In an index table, this part joins the turret with the cam followers to the dial above. Heights count from the turret's top, angles from the right.

- Turret: 66 H5 bore; M6 screws from below on Ø84 at 0°, 45°, 135°, 180°, 225° and 315°; 6 mm dowels at 90° and 270°.
- Crossed roller bearing 100 × 125 × 13: its inner race stands on the turret. The turret's bore must lie within 0.025 mm of the race's axis.
- Ball bearing 40 × 52 × 7, from 2 to 9 mm, on a fixed column that is Ø44 below it. It must not set the height.
- Seal 45 × 55 × 7, from 14 to 21 mm.
- A wiper for Ø110 runs at 14.8 to 16.8 mm.
- Dial: rests at 21 mm, with a 110 mm register; six M5 screws on Ø65, every 60° from 30°; 5 mm dowels at 60° and 240°.
- 52 N m about the axis; 1,500 N down, 65 mm off it.
- 200 a year.

Station accuracy depends on the turret running true to the main bearing. The flange therefore has a 65.99 mm pilot for the turret's bore, ground in one holding with the 100 mm race seat and the 52 mm bearing seat. Regripping between them would add its own error.

It is turned from C45 hollow bar. A shoulder 13 mm up rests on the race, and the underside ends 0.05 mm short of the turret, so the M6 screws clamp the race before the faces meet. The small bearing's seat goes 0.5 mm deeper than its ring, which leaves the height to the crossed rollers.

The turret's dowel holes go right through and are reamed together with the turret, so the two stay a pair. There, 52 N m gives 52,000 / 84 / 28.3 = 22 MPa of shear. The dial's 5 mm dowels see 52,000 / 65 / 19.6 = 41 MPa.

The Ø110 rim serves both the wiper and the dial's register. The M6 threads are blind.

The model, in FreeCAD:

```python
"""Output flange. The turret's top is at z = 0; the bearing seats are 100 k6 and 52 H7, and the turret's pilot is ground with them."""

import math
import FreeCAD as App
import Part
from FreeCAD import Vector

SLIP = 0.04  # a register's clearance, off the male part
TIGHT = 0.02
EDGE = 0.5
UNDERCUT, UNDERCUT_W = 0.25, 1.5  # the wheel's relief at a ground seat's shoulder
SEAL_T = 7
FLANGE_D, FLANGE_TOP = 110, 112
CROSS_BORE = 100
CROSS_T = 13
CROSS_Z = 91
NIP = 0.05
TURRET_BORE = 66
PILOT_H = 4
TURRET_FIT = 0.01  # off the flange's ground pilot, which centres the follower circle on the output bearing
TURRET_SCREW_R, TURRET_SCREWS = 42, (0, 45, 135, 180, 225, 315)
TURRET_THREAD = 12.5
TURRET_PINS = (90, 270)
TURRET_PIN_D = 6
HEAD_BEARING, HEAD_BEARING_Z = (40, 52, 7), 93  # ball bearing 61808
HEAD_FLOAT = 0.5  # under its outer ring: the output bearing alone sets the flange's height
HEAD_SEAL_D = 55
DIAL_SCREW_R, DIAL_SCREWS = 32.5, range(30, 360, 60)
DIAL_PINS, DIAL_PIN_D = (60, 240), 5
DIAL_THREAD, DIAL_PIN_DEPTH = 10, 9  # in the output flange
PITCH = {3: 0.5, 4: 0.7, 5: 0.8, 6: 1, 8: 1.25}
TAP_DRILL = {3: 2.5, 4: 3.3, 5: 4.2, 6: 5, 8: 6.8}


def polar(r, angle, z=0):
    return Vector(r * math.cos(math.radians(angle)), r * math.sin(math.radians(angle)), z)


def half_section(*points):
    """The face through (radius, z) points that is revolved about z."""
    return Part.Face(Part.makePolygon([Vector(r, 0, z) for r, z in points + points[:1]]))


def revolved(section):
    return section.revolve(Vector(0, 0, 0), Vector(0, 0, 1), 360)


def drilled(d, depth):
    """A blind hole down from z = 0, with the drill's point."""
    return revolved(half_section((0, 0), (d / 2, 0), (d / 2, -depth), (0, -depth - 0.3 * d)))


def tapped(d, depth):
    """A blind thread down from z = 0; its core hole goes three pitches further."""
    core, end = TAP_DRILL[d], depth + 3 * PITCH[d]
    section = half_section((0, 0), (d / 2, 0), (d / 2, -depth), (core / 2, -depth), (core / 2, -end), (0, -end - 0.3 * core))
    return revolved(section)


def undercut(r, z, way, inside=False):
    """Corners of the relief of a ground seat of radius r, from its shoulder at z; the seat runs on that way."""
    floor, end = r + UNDERCUT if inside else r - UNDERCUT, z + way * UNDERCUT_W
    return [(floor, z), (floor, end), (r, end)]


top, floor, seat = FLANGE_TOP - CROSS_Z, HEAD_BEARING_Z - HEAD_FLOAT - CROSS_Z, HEAD_BEARING[1] / 2
pilot, race, rim, seal = (TURRET_BORE - TURRET_FIT) / 2, (CROSS_BORE + TIGHT) / 2, (FLANGE_D - SLIP) / 2, HEAD_SEAL_D / 2
section = half_section(
    (seat - 1.5, -PILOT_H), (pilot - EDGE, -PILOT_H), (pilot, EDGE - PILOT_H),
    *reversed(undercut(pilot, NIP, -1)), (race - EDGE, NIP), (race, 1),
    *reversed(undercut(race, CROSS_T, -1)), (rim, CROSS_T), (rim, top - EDGE), (rim - EDGE, top),
    (seal + EDGE, top), (seal, top - EDGE), (seal, top - SEAL_T), (seat + EDGE, top - SEAL_T), (seat, top - SEAL_T - EDGE),
    *reversed(undercut(seat, floor, 1, inside=True)), (seat - 1.5, floor),
)
flange = revolved(section)

turret_thread = tapped(6, TURRET_THREAD).rotated(Vector(0, 0, 0), Vector(1, 0, 0), 180)
holes = [turret_thread.translated(polar(TURRET_SCREW_R, a, NIP)) for a in TURRET_SCREWS]
holes += [Part.makeCylinder(TURRET_PIN_D / 2, top + PILOT_H + 1, polar(TURRET_SCREW_R, a, -PILOT_H)) for a in TURRET_PINS]
holes += [tapped(5, DIAL_THREAD).translated(polar(DIAL_SCREW_R, a, top)) for a in DIAL_SCREWS]
holes += [drilled(DIAL_PIN_D, DIAL_PIN_DEPTH).translated(polar(DIAL_SCREW_R, a, top)) for a in DIAL_PINS]

result = flange.cut(holes)
Part.show(result)
```
